- This wheel drives one rubber track of a toy vehicle of 76 g, or 126 g with its payload, by friction. Positions run outward from the side beam's outer face.
- Axle: cross-shaped, 4.8 mm over arms 1.8 mm thick, reaching to 11.9 mm. A child pushes the wheel on and off by hand.
- Beam: the axle's 4.9 mm hole has a counterbore 6.2 mm across. The wheel may rub on the face around it.
- Track: 13.6 mm wide, centred at 8.3 mm. Free inner length 148 mm, round two equal wheels 48 mm apart; it wants about 3 % of stretch.
- The track's inner guide teeth are 1.5 mm high, 3.5 mm wide at the root and 2.7 mm at the tip.
- Nothing may reach beyond 21 mm.
- Torque: 18 mN m when the track slips, 40 mN m if forced by hand. Up to 31 N upward from the floor.
- Needed: 40,000 a year.

The track sets the diameter. 18 mm gives a path of 96 + 18π = 152.5 mm, a stretch of 3 %. The rim is 14 mm wide, just over the band.

A groove 1.7 mm deep, 4.6 mm wide at the top and 3.4 mm at its floor takes the guide teeth with play on every side. It is an undercut, so the ABS wheel is moulded between split jaws.

The 7.2 mm hub stands 1.1 mm proud of the rim's inner face. It is wider than the counterbore, so it rubs on the beam's flat face and keeps rim and track clear.

Torque passes through the flanks of the cross bore: 40 / (4 x 1.8 mm) = 5.6 N each, under 1 MPa. Only the outer 4 mm of the bore grips the arms' tips, by 0.02 mm; the rest is eased, so that a hand can push the wheel on.

Both sides are hollowed to save plastic. Six spokes, each a pair of 1.1 mm ribs, tie hub to rim on the inner side.

The model, in FreeCAD:

```python
"""Drive wheel."""

import math
import FreeCAD as App
import Part
from FreeCAD import Vector

GRIP = 0.02  # interference of the tips of cross axles, for a hand's force; brick moulds hold 0.01
AXLE_D, AXLE_ARM, AXLE_ROOT = 4.8, 1.8, 0.3
CROSS_BORE_D = AXLE_D - GRIP
CROSS_PLAY = 0.04  # beside the arms of an axle, and over its tips where a bore only guides it
LEAD_IN = 0.3
DRAFT = 0.6
SLOPE = math.tan(math.radians(DRAFT))
WHEEL_D, WHEEL_W = 18, 14
GROOVE_D, GROOVE_TOP, GROOVE_FLOOR = 14.6, 4.6, 3.4
DISH_D, DISH_Z = 15, 10.2
LIP_D, LIP_H = 16.2, 0.7
RECESS_D, RECESS_Z = 8.2, 6.8
DISH_HOLES, DISH_HOLE_D, DISH_HOLE_H, DISH_HOLE_CIRCLE = 6, 2.0, 0.9, 11.6
WHEEL_HUB_D, WHEEL_HUB_OUT = 7.2, 1.1
HOLLOW_STEP_Z, HOLLOW_STEP_D, HOLLOW_Z = 3.6, 12.4, 5.6
WHEEL_GRIP_L = 4  # of the cross bore, at its outer end: about 28 N on and off
SPOKES, SPOKE_RIB, SPOKE_GAP, SPOKE_Z = 6, 1.1, 1.0, 0.4

AXIS = Vector(0, 0, 1)


def cross(across, arm, z):
    """Section of a cross axle or of its bore."""
    r, a = across / 2, arm / 2
    tip = math.sqrt(r ** 2 - a ** 2)
    root = a + AXLE_ROOT
    mid = root - AXLE_ROOT / math.sqrt(2)
    quarter = [
        Part.Arc(Vector(tip, -a, z), Vector(r, 0, z), Vector(tip, a, z)).toShape(),
        Part.LineSegment(Vector(tip, a, z), Vector(root, a, z)).toShape(),
        Part.Arc(Vector(root, a, z), Vector(mid, mid, z), Vector(a, root, z)).toShape(),
        Part.LineSegment(Vector(a, root, z), Vector(a, tip, z)).toShape(),
    ]
    return Part.Wire([e.rotated(Vector(), AXIS, 90 * i) for i in range(4) for e in quarter])


def cross_bore(length, eased):
    """Grips a cross axle by the tips of its arms only, and not at all below the height eased; the mouths are chamfered. It starts at z = 0, in this wheel the hub's inner end."""
    arm = AXLE_ARM + CROSS_PLAY
    grip_d, guide_d = CROSS_BORE_D, AXLE_D + CROSS_PLAY
    mouth_d, mouth_arm = CROSS_BORE_D + LEAD_IN, arm + LEAD_IN
    top = length - LEAD_IN
    inner_mouth = Part.makeLoft([cross(mouth_d, mouth_arm, 0), cross(guide_d, arm, LEAD_IN)], True, True)
    guide = Part.Face(cross(guide_d, arm, LEAD_IN)).extrude(Vector(0, 0, eased - LEAD_IN))
    grip = Part.Face(cross(grip_d, arm, eased)).extrude(Vector(0, 0, top - eased))
    outer_mouth = Part.makeLoft([cross(grip_d, arm, top), cross(mouth_d, mouth_arm, length)], True, True)
    return inner_mouth.multiFuse([guide, grip, outer_mouth]).removeSplitter()


def turned(points):
    """Solid of revolution about Z from (radius, z) points."""
    corners = [Vector(x, 0, z) for x, z in points]
    return Part.Face(Part.makePolygon(corners + corners[:1])).revolve(Vector(), AXIS, 360)


def spoke_ribs():
    """Each spoke is a pair of ribs."""
    hub, dish = WHEEL_HUB_D / 2, DISH_D / 2
    x = (hub + dish) / 2
    ribs = []
    for y in (-(SPOKE_RIB + SPOKE_GAP) / 2, (SPOKE_RIB + SPOKE_GAP) / 2):
        sections = []
        for z in (SPOKE_Z, HOLLOW_Z):
            inset = (HOLLOW_Z - z) * SLOPE
            dx = (dish - hub + SPOKE_RIB) / 2 - inset
            dy = SPOKE_RIB / 2 - inset
            sections.append(Part.makePolygon([
                Vector(x - dx, y - dy, z), Vector(x + dx, y - dy, z),
                Vector(x + dx, y + dy, z), Vector(x - dx, y + dy, z), Vector(x - dx, y - dy, z)]))
        rib = Part.makeLoft(sections, True, True)
        ribs += [rib.rotated(Vector(), AXIS, i * 360 / SPOKES) for i in range(SPOKES)]
    return ribs


def wheel():
    """Rim, dish, hub and spokes; z = 0 is the rim's inner face."""
    r, hub, dish, middle, edge = WHEEL_D / 2, WHEEL_HUB_D / 2, DISH_D / 2, WHEEL_W / 2, LEAD_IN
    lean = 2 * SLOPE
    body = turned([
        (0, -WHEEL_HUB_OUT), (hub, -WHEEL_HUB_OUT), (hub + lean * HOLLOW_Z, HOLLOW_Z), (HOLLOW_STEP_D / 2, HOLLOW_Z), (dish, HOLLOW_STEP_Z),
        (dish + lean * HOLLOW_STEP_Z, 0), (r - edge, 0), (r, edge), (r, WHEEL_W - edge), (r - edge, WHEEL_W), (LIP_D / 2, WHEEL_W),
        (LIP_D / 2 - edge, WHEEL_W - LIP_H), (dish + lean * (WHEEL_W - DISH_Z), WHEEL_W - LIP_H), (dish, DISH_Z),
        (RECESS_D / 2 + lean * (DISH_Z - RECESS_Z), DISH_Z), (RECESS_D / 2, RECESS_Z), (0, RECESS_Z)])
    body = body.multiFuse(spoke_ribs()).removeSplitter()
    # groove for the track's guide teeth
    body = body.cut(turned([
        (GROOVE_D / 2, middle - GROOVE_FLOOR / 2), (r, middle - GROOVE_TOP / 2),
        (r, middle + GROOVE_TOP / 2), (GROOVE_D / 2, middle + GROOVE_FLOOR / 2)]))
    for i in range(DISH_HOLES):
        angle = math.radians(30 + i * 360 / DISH_HOLES)
        base = Vector(DISH_HOLE_CIRCLE / 2 * math.cos(angle), DISH_HOLE_CIRCLE / 2 * math.sin(angle), DISH_Z - DISH_HOLE_H)
        body = body.cut(Part.makeCylinder(DISH_HOLE_D / 2, DISH_HOLE_H, base))
    return body


length = WHEEL_HUB_OUT + RECESS_Z
blank, bore = wheel(), cross_bore(length, eased=length - LEAD_IN - WHEEL_GRIP_L)

result = blank.cut(bore.translated(Vector(0, 0, -WHEEL_HUB_OUT))).removeSplitter()
Part.show(result)
```
